- Holds a spray gun at the end of a robot's boom and lets a painter turn it by a quarter, by hand.
- Datum: the rear face of a 6 mm bracket, with a reamed 16 mm bore on the gun's axis.
- In front of the bracket lie a 4 mm friction washer and then a lever disc. An M6 screw and a spring pull disc and holder together with 290 N.
- A 5 mm hardened pin, 16.5 mm off the axis, stands 16 mm forward of the datum. It runs in the bracket's curved slot and turns the disc with the holder.
- The gun's barrel is 29.94 mm across and 28 long. Gun and reserve weigh 0.8 kg, centred up to 90 mm behind the datum.
- A hard push against the slot's end gives 6 N m.
- The gun comes out for cleaning. Paint and water. 20 a year.

Journal, shoulder and gun bore must share one axis, so this is a lathe job, in aluminium to keep the boom's end light.

The journal is 15.94 mm for the 16 mm bore. It is 9.5 long, while bracket and washer make 10, so the spring always presses on the washer and never on the journal's end. An M6 thread 14 deep takes the clamp screw.

The shoulder is 42 across. The gun's weight tips it with 0.8 × 9.81 × 0.09 = 0.7 N m, and 290 N at 20.5 mm radius resists with 6 N m, so it stays flat on the bracket.

The floor is 13 thick. The pin sits in a 4.98 mm hole, pressed in 8 mm; at the stops it takes 6 / 0.0165 = 360 N.

The gun's bore is 30 mm and 22 deep. Its 6 mm wall holds two M5 set screws at right angles, so the gun comes out with one key.

The part in CadQuery (millimetres):

```python
"""Gun holder. z = 0 is the datum, the bracket's rear face; z points behind it, toward the gun."""

import math
import cadquery as cq

EDGE = 0.5  # chamfer on turned ends and at the mouth of the gun's bore
JOURNAL_D = 15.94
JOURNAL_L = 9.5
PIN_D = 5
PIN_R = 16.5
PIN_ANGLE = 135
PIN_SEAT = 4.98
PIN_HOLE = 9
HOLDER_D = 42
HOLDER_L = 35
HOLDER_FLOOR = 13
HOLDER_BORE = 30
HOLDER_SCREW = 25
HOLDER_THREAD = 14


def polar(r, degrees):
    return r * math.cos(math.radians(degrees)), r * math.sin(math.radians(degrees))


def turned(outline):
    """A solid of revolution about z, from its (radius, z) outline."""
    return cq.Workplane("XZ").polyline(outline).close().revolve(360, (0, 0, 0), (0, 1, 0))


HOLDER_PIN = polar(PIN_R, 180 - PIN_ANGLE)
HOLDER_SCREWS = (0, 90)

r, j, b = HOLDER_D / 2, JOURNAL_D / 2, HOLDER_BORE / 2
holder = turned([(2.5, -JOURNAL_L), (j - EDGE, -JOURNAL_L), (j, EDGE - JOURNAL_L), (j, 0), (r - EDGE, 0), (r, EDGE), (r, HOLDER_L - EDGE), (r - EDGE, HOLDER_L),
                 (b + EDGE, HOLDER_L), (b, HOLDER_L - EDGE), (b, HOLDER_FLOOR), (2.5, HOLDER_FLOOR)])
holder = holder.cut(cq.Workplane("XY", origin=(0, 0, -JOURNAL_L)).circle(3).extrude(HOLDER_THREAD))  # M6 for the clamp screw

pin_hole = turned([(0, 0), (PIN_SEAT / 2, 0), (PIN_SEAT / 2, PIN_HOLE), (0, PIN_HOLE + 0.3 * PIN_D)])
holder = holder.cut(pin_hole.translate((*HOLDER_PIN, 0)))

for a in HOLDER_SCREWS:  # M5 for the set screws
    plane = cq.Plane(origin=(0, 0, HOLDER_SCREW), xDir=(0, 0, 1), normal=(*polar(1, a), 0))
    holder = holder.cut(cq.Workplane(plane).circle(2.5).extrude(r + 1))

result = holder
```
